A pull solenoid has to be fixed to the side of an aluminium rail, which has a flat face with a 6 mm slot for M6 nuts along it. Take x along the slot from the solenoid's middle. Its steel base is 58 long, 18 wide and 3 thick, with M3 threads at x = ±12; the winding begins 4.0 above the base's underside. The base sits over the slot, so its screws can be reached only from the rail's side.

A crank hangs in front of the slot from x = -49 to -35, and the solenoid's two plugs leave at the other end, 11.7 above and below its axis. The crank's hub turns above the slot, down to 5 mm from the slot's middle and 2.9 mm off the rail's face, and its end play lets it come 0.2 mm closer. Button-head M6 screws, 10.5 across, must stay within reach of a straight key. The solenoid pulls along the rail with up to 60 N, 17.5 off its base. One form should serve both sides of the rail. The place is damp; 4,000 a year.

A flat strip does it: 104 x 15 mm in 2.66 mm stainless 304, cut by laser. It needs no bend, and it is symmetrical about its long axis, so the same piece fits either side of the rail. Its upper edge runs behind the crank's hub with 0.24 mm to spare, but only 0.04 mm when the end play is taken up. So 3 mm sheet would rub, and the sheet must be measured before it is cut: over 2.7 mm it can rub too.

The M3 screws go in from the back, and their heads must not stand off the rail. Countersinks of 6.7 mm are 1.65 deep and leave 1 mm of plain hole. An M3 x 6 then ends 0.3 mm past the solenoid's base, short of the winding.

The M6 holes lie at x = 35.5 and -53. The first puts the screw's head 1.2 mm beyond the solenoid's end, with the key passing between the two plugs. The second lies beyond the crank. They are 88.5 mm apart, so the pull of 60 N at 20 mm from the rail loads each screw with only 14 N. Corners have a 4 mm radius, and the piece is tumbled.

The part in OpenSCAD (millimetres):

```openscad
// Ejector bracket. Flat, with the face toward the rail at z = 0; it serves either side.

$fn = 96;
eps = 0.01;

SOLENOID_HOLES = [-12, 12];
BRACKET_T = 2.66;
BRACKET_HALF = 7.5;
BRACKET_ENDS = [-61, 43];
BRACKET_HOLES = [-53, 35.5];
BRACKET_CORNER = 4;
BRACKET_HOLE = 6.2;
SCREW_HOLE = 3.4;
SINK_D = 6.7;

module bracket_outline() {
    left = BRACKET_ENDS[0];
    right = BRACKET_ENDS[1];
    offset(r = BRACKET_CORNER)
        translate([left + BRACKET_CORNER, -BRACKET_HALF + BRACKET_CORNER])
            square([right - left - 2 * BRACKET_CORNER, 2 * (BRACKET_HALF - BRACKET_CORNER)]);
}

// Screw hole with a 90 degree countersink, open at z = 0
module countersunk_hole() {
    sink_depth = (SINK_D - SCREW_HOLE) / 2;
    rotate_extrude()
        polygon([
            [0, -eps],
            [SINK_D / 2 + eps, -eps],
            [SCREW_HOLE / 2, sink_depth],
            [SCREW_HOLE / 2, BRACKET_T + eps],
            [0, BRACKET_T + eps]
        ]);
}

module bracket() {
    difference() {
        linear_extrude(BRACKET_T)
            bracket_outline();
        for (x = BRACKET_HOLES)
            translate([x, 0, -eps])
                cylinder(d = BRACKET_HOLE, h = BRACKET_T + 2 * eps);
        for (x = SOLENOID_HOLES)
            translate([x, 0, 0])
                countersunk_hole();
    }
}

bracket();
```
